Please design the plate that a robot's grippers bolt to. It sits on the output of the last reducer, and its tool face must lie 16 mm ahead of the reducer's face.

Reducer side: face Ø108, centring bore Ø32 × 5 deep, open to the reducer's grease behind, and a 6 mm pin standing 6 mm proud at radius 32, angle 0°. There are eighteen M8 threads, in three groups about 0°, 120° and 240°: four at radius 43.5, 19° apart, and two at radius 27.5, 38° apart. The reducer's fixed case, Ø145, ends 3 mm behind the face. With the axis at zero, a 10 mm gauge pin goes through the plate's hole at 90° into that case.

Tool side: register Ø145 h6, bore Ø31.5 H7, and twelve places at 30° steps on Ø125. Those at 90° and 270° are 10 H7 holes; the other ten are M10 threads.

Load: 1,080 N acting 470 mm ahead of the tool face, and 800 N m peak about the axis. Coolant splashes it, and grippers are changed often. 1,500 a year.

Both hole patterns must fit into 16 mm, and no screw head may stand above the tool face. I mill three pockets 9 mm deep, one for each group. An M8 head is 8 mm high, so it lies 1 mm below the face, with 7 mm of steel clamped under it.

At 25 kN a screw, friction holds 25 × 0.15 × (12 × 43.5 + 6 × 27.5) = 2,580 N m, three times the peak. The pin therefore only sets the angle, and its hole is 0.2 mm over size.

C45 steel gives the M10 threads strength for repeated gripper changes. They go right through, which uses all 16 mm. A gripper's screw may go in 16 mm at most: one that stands out 3 mm at the back strikes the reducer's fixed case and jams the axis. The part is turned, since register, bore and the 4 mm centring boss at the back share one axis, then milled, drilled and reamed. The tool bore stops at 7 mm, so the centre stays closed against coolant. The pin's hole opens into a pocket, so the joint with the reducer gets liquid gasket. Zinc plating protects the steel. A coat of 8 µm makes a hole 16 µm smaller, more than the 15 µm tolerance of 10 H7, and zinc lies unevenly in a hole, so the H7 holes are cut to size, plugged in the bath and oiled afterwards. The register is first turned 16 µm smaller.

CAD program (CadQuery, mm):

```python
"""Tool flange."""

import math
import cadquery as cq

LEAD = 0.5  # lead-in chamfer of seats and turned edges
PLAY = 0.03  # off the diameter of a small spigot or a sliding shaft end
FLANGE_D, FLANGE_T, FLANGE_BORE, FLANGE_CIRCLE, FLANGE_POCKET = 145, 16, (31.5, 7), 125, 9
DOWEL_PLAY = 0.2  # a dowel only clocks its joint: the pilot centres it, and the axis's zero is set after assembly
CLEARANCE = {3: 3.4, 4: 4.5, 5: 5.5, 6: 6.6, 8: 9, 10: 11, 12: 13.5, 16: 17.5, 20: 22}


def polar(radius, angle):
    return radius * math.cos(math.radians(angle)), radius * math.sin(math.radians(angle))


def circle(radius, count, start=0):
    return [polar(radius, start + 360 * k / count) for k in range(count)]


def fan(radius, middles, count, step):
    """Groups of points on a circle, each about one of the middle angles."""
    return [polar(radius, middle + step * (k - (count - 1) / 2)) for middle in middles for k in range(count)]


CLUSTERS = (0, 120, 240)
FLANGE_SCREWS = fan(43.5, CLUSTERS, 4, 19) + fan(27.5, CLUSTERS, 2, 38)
FLANGE_DOWEL = [(32, 0)]

spigot = cq.Workplane("XY").circle((32 - PLAY) / 2).extrude(-4).faces("<Z").edges().chamfer(LEAD)

flange = (
    cq.Workplane("XY")
    .circle(FLANGE_D / 2)
    .extrude(FLANGE_T)
    .cut(cq.Workplane("XY", origin=(0, 0, FLANGE_T - FLANGE_BORE[1])).circle(FLANGE_BORE[0] / 2).extrude(FLANGE_BORE[1] + 1))
    .faces("<Z or >Z")
    .edges()
    .chamfer(LEAD)
    .union(spigot)
)

# screw pockets
spots = FLANGE_SCREWS
pocket = (
    cq.Workplane("XY", origin=(0, 0, FLANGE_T - FLANGE_POCKET))
    .polyline([*spots[:4], spots[13], spots[12]])
    .close()
    .offset2D(7.5)
    .extrude(FLANGE_POCKET + 1)
)
for angle in CLUSTERS:
    flange = flange.cut(pocket.rotate((0, 0, 0), (0, 0, 1), angle))

radius = FLANGE_CIRCLE / 2
result = (
    flange.copyWorkplane(cq.Workplane("XY", origin=(0, 0, FLANGE_T)))
    # screw holes
    .pushPoints(FLANGE_SCREWS)
    .hole(CLEARANCE[8])
    # tool threads
    .pushPoints([polar(radius, a) for a in range(0, 360, 30) if a % 180 != 90])
    .hole(10)
    # dowel holes
    .pushPoints(circle(radius, 2, 90))
    .hole(10)
    # clocking hole
    .pushPoints(FLANGE_DOWEL)
    .hole(6 + DOWEL_PLAY)
)
```
